- The moving jaw of a toy robot's hand: it looks like four fingers and closes by spring. Left and right hands are mirror images. 200,000 a year.
- Measured from the knuckle pin, 2 mm steel, running fore and aft:
  - two cheeks of the hand, 8.4 mm apart at the pin, hold it;
  - a fixed stop faces inward, 0.8 mm outward of the pin and 8 to 12 mm above it;
  - a spring, 4.5 mm across, acts 6.5 mm above the pin and pushes outward. Its fixed seat is 13.4 mm inward; it is 18.5 mm long when free, with 0.62 N/mm;
  - a 3.1 mm peg inside the spring ends 5.1 mm inward, and should limit opening to 30°.
- The glove above is 27 mm from front to back. Its lower edge falls from the pin's height at the hand's seam, 14.7 mm inward, to 3.2 mm below the pin at the outer face, 6.3 mm outward. The fingers must clear it as they open.
- It must stay shut with 25 g at the fingertips, some 24 mm from the pin, and survive a 69 N pull.

Four separate fingers would need four hinges, so they are one scoop, 21.5 mm wide, with grooves between the fingers. It is symmetrical from front to back, and one ABS mould therefore serves both hands. The inside is hollow, with side walls of about 1.5 mm, to keep it light and to limit sinks. The lever's root and the outer wall behind it are together some 6 mm thick, and will leave a sink on the two middle fingers. The side walls of the lever's pocket, 1.9 mm thick at their foot, will lengthen it.

A lever, 8 mm wide, rises 10 mm above the pin between the cheeks. Its back meets the stop when the fingers are shut. A pocket in its front seats the spring 0.4 mm inward of the pin, which leaves the spring 13 mm long. It then gives 5.5 × 0.62 = 3.4 N, or about 22 N mm on its 6.5 mm arm. 25 g at the fingertips needs only 6. At 30° the pocket's floor meets the peg; the pocket's side walls are to stop the fingers there instead, on two ribs that the hand still lacks.

The hole is 2.15 mm, to turn freely on the pin. A straight pull of 69 N bears on it with 69/(2 × 7.8) = 4.4 MPa, which is little for ABS. An outward pull on the fingertips also bends the lever against whatever stops it at 30°. On the open fingers, 69 N acts 18.6 mm below the pin and makes 1,280 N mm. The peg would push back with 135 N, 9.5 mm up the lever. With side walls no deeper than the lever's 4.4 mm, the section modulus at the pocket's foot, 5.8 mm lower, would be 9.4 mm³ and the stress 83 MPa; ABS yields at about 45. The peg, 8.3 mm long, would snap too.

The pocket's side walls therefore reach 3.6 mm further inward than the lever's front, and run down into the scoop. The stress is then highest at the pin, where the section modulus is 40 mm³: 1,280/40 = 32 MPa.

The hand's designer is asked for two ribs on which these walls land at 30°, 1.5 mm thick and 5 mm apart, with the spring between them. They stand from the pin's height to 5 mm above it. They end 8.3 mm inward of the pin, and slope back to 9.5 mm over their top 2 mm, to bear flat on the walls some 8 mm up the lever. Together they must take 1,280/8 = 160 N. The peg must be 1 mm shorter, to stay clear. Until the hand has these ribs, the peg remains the stop and would snap. The pull still needs a test.

The model, in FreeCAD:

```python
"""Fingers. Four fingers in one scoop, with the lever that reaches up into the hand; alike for both hands.

X points outward and Z up. The knuckle pin runs along Y, at x = 14.7 and z = -96.
"""

import FreeCAD as App
import Part
from FreeCAD import Vector

THIN = 1.6
RUN_D = 2.15
FINGERS = [(21.2, -97), (12.8, -113.6), (6.3, -116.6), (-5.8, -110.6), (-8.8, -99)]
FINGER_RIM = [(-12, -104.4), (-3.5, -104.4), (-1, -106.8), (9.8, -106.8), (12.6, -101.2), (24, -103.2)]
FINGER_W = 5.4
KNUCKLE = (14.7, -96)
LEVER_W = 8
LEVER_T = 4.4
LEVER_L = 10
WALL_REACH = 5.7  # from the pin inward to the front of the pocket's side walls
GRIP_ARM = 6.5
GRIP_SEAT = (1.3, 14.3)
GRIP_SPRING = dict(wire=0.45, outer=4.5, active_coils=10, free_length=18.5, fitted_length=round(GRIP_SEAT[1] - GRIP_SEAT[0], 1))
Y = Vector(0, 1, 0)
Z = Vector(0, 0, 1)
XZ = App.Rotation(Vector(1, 0, 0), 90)  # normal along -Y
YZ = App.Rotation(Vector(1, 1, 1), 120)  # normal along +X
FAR = 70  # further than the part reaches along X or Y


def shape(points, radius=0.0, inset=0.0):
    """A polygon on the XY plane, moved in by inset, with its corners rounded."""
    corners = [Vector(x, y, 0) for x, y in points]
    if sum(a.cross(b).z for a, b in zip(corners, corners[1:] + corners[:1])) < 0:
        corners.reverse()
    normals = [Z.cross(b - a).normalize() for a, b in zip(corners, corners[1:] + corners[:1])]
    pairs = list(zip(normals[-1:] + normals[:-1], normals))
    corners = [p + (a + b) * (inset / (1 + a.dot(b))) for p, (a, b) in zip(corners, pairs)]
    if not radius:
        return Part.Face(Part.makePolygon(corners + corners[:1]))
    arcs = []
    for p, (a, b) in zip(corners, pairs):
        centre = p + (a + b) * (radius / (1 + a.dot(b)))
        arcs.append((centre - a * radius, centre - (a + b).normalize() * radius, centre - b * radius))
    edges = []
    for arc, following in zip(arcs, arcs[1:] + arcs[:1]):
        edges.append(Part.Arc(*arc).toShape())
        edges.append(Part.LineSegment(arc[2], following[0]).toShape())
    return Part.Face(Part.Wire(edges))


def both_sides(points):
    return [*points, *((-x, y) for x, y in reversed(points))]


def placed(item, plane, offset):
    """An item from the XY plane, set on another plane at an offset along its normal."""
    item.Placement = App.Placement(plane.multVec(Z * offset), plane)
    return item


def prism(face, plane, start, end):
    """An outline drawn along the plane's normal from start up to end."""
    return placed(face.extrude(Z * (end - start)), plane, start)


LEVER_BACK = KNUCKLE[0] + 0.8


def finger_form(inset, y0, y1):
    return prism(shape(FINGERS, 3 - inset, inset), XZ, -y1, -y0)


def finger_rim():
    return prism(shape([*FINGER_RIM, (FINGER_RIM[-1][0], -60), (FINGER_RIM[0][0], -60)]), XZ, -FAR / 2, FAR / 2)


def finger_hollow():
    half = 2 * FINGER_W - THIN
    return finger_form(1.9, -half - 1, half + 1).common(prism(shape(both_sides([(half, -97), (half - 0.5, -120)])), YZ, -FAR, FAR))


def lever_hole():
    return Part.makeCylinder(RUN_D / 2, 30, Vector(KNUCKLE[0], -LEVER_W / 2 - 0.5, KNUCKLE[1]), Y)


x, z = KNUCKLE
lofts = []
for k in range(4):
    short = 0.7 * (k in (0, 3))
    start, end = (k - 2) * FINGER_W, (k - 1) * FINGER_W
    insets = ((start, 0.8 + short), (start + 0.9, short), (end - 0.9, short), (end, 0.8 + short))
    lofts.append(Part.makeLoft([placed(shape(FINGERS, 3 - inset, inset - 0.7).OuterWire, XZ, y) for y, inset in insets], True, True))
fingers = lofts[0].multiFuse(lofts[1:]).removeSplitter()
fingers = fingers.common(prism(shape(both_sides([(2 * FINGER_W - 0.05, -97), (2 * FINGER_W - 0.55, -120)])), YZ, -FAR, FAR))
fingers = fingers.cut(finger_hollow()).cut(finger_rim())

# lever, with the pocket for the spring. The pocket's side walls run down into the scoop, and are to stop the open fingers on two ribs in the hand
front, back = x - LEVER_T / 2, x + LEVER_T / 2
side = shape([(x - WALL_REACH - 0.3, -114), (front + 0.6, -111.5), (back + 0.05, -103.2), (back, z + 2), (LEVER_BACK, z + LEVER_L - 2), (LEVER_BACK - 0.03, z + LEVER_L), (x - WALL_REACH, z + LEVER_L)])
seat = GRIP_SPRING["outer"] / 2 + 0.2
gap = prism(shape([(0, -116), (front - 0.2, -116), (front + 0.15, z + LEVER_L + 1), (0, z + LEVER_L + 1)]), XZ, -LEVER_W, LEVER_W)
gap = gap.common(prism(shape(both_sides([(seat - 0.3, -116), (seat, z + LEVER_L + 1)])), YZ, 0, FAR))  # between the walls
lever = prism(side, XZ, -LEVER_W, LEVER_W).cut(gap)
lever = lever.common(prism(shape(both_sides([(LEVER_W / 2 + 0.1, -115), (LEVER_W / 2 - 0.2, z + LEVER_L)])), YZ, 0, FAR))
fingers = fingers.fuse(lever).removeSplitter()
fingers = fingers.cut(prism(shape(both_sides([(seat, z + GRIP_ARM - seat - 0.3), (seat + 0.1, z + LEVER_L + 1)])), YZ, x - WALL_REACH - 1, GRIP_SEAT[1]))
fingers = fingers.cut(lever_hole())

result = fingers.removeSplitter()
Part.show(result)
```
